A robot's forearm is rolled by a reducer at the front of the elbow, while the belt that drives it runs at the rear; this part carries the drive between them, round a Ø18 tube full of cables and inside a standing sleeve of 41 mm bore. From the elbow's rear face, a 25 x 37 x 7 mm ball bearing lies 0 to 7 mm behind, a pulley with a 25 mm bore 11 to 28 mm behind, and the reducer's 25 mm input socket 178 to 196 mm ahead; pulley and socket have 3 mm keyways. The reducer locates the part lengthwise and the bearing's outer ring floats. Peak torque is 3.8 N m with 200 N of belt pull at up to 2,750 rpm, and 300 are made yearly.

Cables pass through the middle, so the shaft has to be hollow. Precision tube in C45, 28 mm outside and 20 mm inside, leaves 1 mm round the cable tube and 6.5 mm to the sleeve. Only the ends are turned, and the key seats milled.

The journals are 25.006 mm for the bearing's inner ring, which is pressed on, and 24.98 mm for pulley and socket, which slide. The step to Ø28 is the bearing's shoulder.

The wall at the journals is 2.5 mm. Key seats only 1.3 mm deep leave 1.2 mm under the keys. The stress is low: 3,800 x 12.5 / 22,600 = 2 MPa of shear in the plain journal. The whole shaft is 225 mm long, and blackened against rust.

CAD program (CadQuery, mm):

```python
"""J4 shaft, which drives the forearm's roll. It lies along Z, with +z toward the reducer; the elbow's rear face is at z = -50."""

import cadquery as cq

LEAD = 0.5  # lead-in chamfer of bores and spigots
PLAY = 0.02  # comes off a spigot in an H7 bore
SEAT = 0.006  # goes on the journal of an inner ring (k5)
KEYS = {8: (3, 1.2), 14: (5, 2), 19: (6, 2.5), 20: (6, 2.5), 25: (3, 1.7), 32: (6, 2.5)}  # by shaft: width, and height over the shaft
KEY_LENGTH = 12


def key_top(shaft):
    return shaft / 2 + KEYS[shaft][1]


def key_seat(shaft, z, length=KEY_LENGTH):
    """The round-ended seat of a square key, on the +x side of a shaft about Z."""
    width = KEYS[shaft][0]
    return cq.Workplane("YZ", origin=(key_top(shaft) - width, 0, z)).slot2D(length, width, 90).extrude(width)


ELBOW_REAR = -50
B6805 = (25, 37, 7)
J4_PLATE = 10
J4_SOCKET = (128, 146)
J4_SHAFT_D, J4_SHAFT_BORE, J4_SHAFT_REAR = 28, 20, -79
J4_SHAFT_OUTSIDE = [
    (12, J4_SHAFT_REAR),
    (12.5 - PLAY / 2, J4_SHAFT_REAR + LEAD),
    (12.5 - PLAY / 2, ELBOW_REAR - B6805[2] - 1),
    (12.5 + SEAT / 2, ELBOW_REAR - B6805[2]),
    (12.5 + SEAT / 2, ELBOW_REAR),
    (J4_SHAFT_D / 2, ELBOW_REAR),
    (J4_SHAFT_D / 2, J4_SOCKET[0]),
    (12.5 - PLAY / 2, J4_SOCKET[0]),
    (12.5 - PLAY / 2, J4_SOCKET[1] - LEAD),
    (12, J4_SOCKET[1]),
]
J4_SHAFT_KEYS = [key_seat(B6805[0], z) for z in (ELBOW_REAR - J4_PLATE - 7, J4_SOCKET[0] + 8)]


def make_j4_shaft():
    shaft = (
        cq.Workplane("XZ")
        .polyline([(J4_SHAFT_BORE / 2, J4_SHAFT_REAR), *J4_SHAFT_OUTSIDE, (J4_SHAFT_BORE / 2, J4_SOCKET[1])])
        .close()
        .revolve(360, (0, 0), (0, 1))
    )
    for seat in J4_SHAFT_KEYS:
        shaft = shaft.cut(seat)
    return shaft


result = make_j4_shaft()
```
